A fog nozzle screws into the side of a hot exhaust pipe and is taken out for cleaning. This part gives it a thread, since the pipe's wall is too thin for one.

All radii are from the pipe's axis:
- Pipe: stainless steel 304, 34 mm outside, 1.5 mm wall, with a 14 mm hole in its side.
- Nozzle: M8 × 1 thread reaching 10 mm below a 14 mm shoulder, the first 2 mm relieved; then a 6 mm tip, ending 18 mm below the shoulder. The tip must stand well into the gas.
- With the nozzle out, the pipe is drawn lengthwise through a tube of 61.1 mm bore. Nothing on it may catch.
- About 600 °C, gas tight at the pipe, 60 a year.

It is a 14 mm long bush, turned from 304 like the pipe, so the two weld well and grow together. At 13.92 mm it slips into the hole before TIG welding.

It stands from 13 to 27 mm off the axis. The inner end reaches 2.5 mm into the bore, and the outer end gives the nozzle's shoulder a flat seat clear of the weld. The surrounding tube's radius is 30.5 mm, so the bush's corners pass with over 2 mm to spare. Seated there, the nozzle's tip ends 9 mm from the axis, in the thick of the gas.

The M8 × 1 thread runs right through, so soot can be cleared with a tap, and all eight turns of the nozzle's thread engage.

The part in CadQuery (millimetres):

```python
"""Nozzle socket. z = 0 is its inner end, 13 mm off the pipe's axis, and z points outward."""

import cadquery as cq

RUN = 0.08  # a running or sliding fit, taken off the shaft
SOCKET_D, SOCKET_R = 14, (13, 27)  # from and to, off the pipe's axis


def sleeve(outer, bore, length, lead=0.0):
    body = cq.Workplane("XY").circle(outer / 2).extrude(length)
    if lead:
        body = body.edges("%CIRCLE").chamfer(lead)
    return body.faces(">Z").workplane().hole(bore)


result = sleeve(SOCKET_D - RUN, 8, SOCKET_R[1] - SOCKET_R[0], 0.3)
```
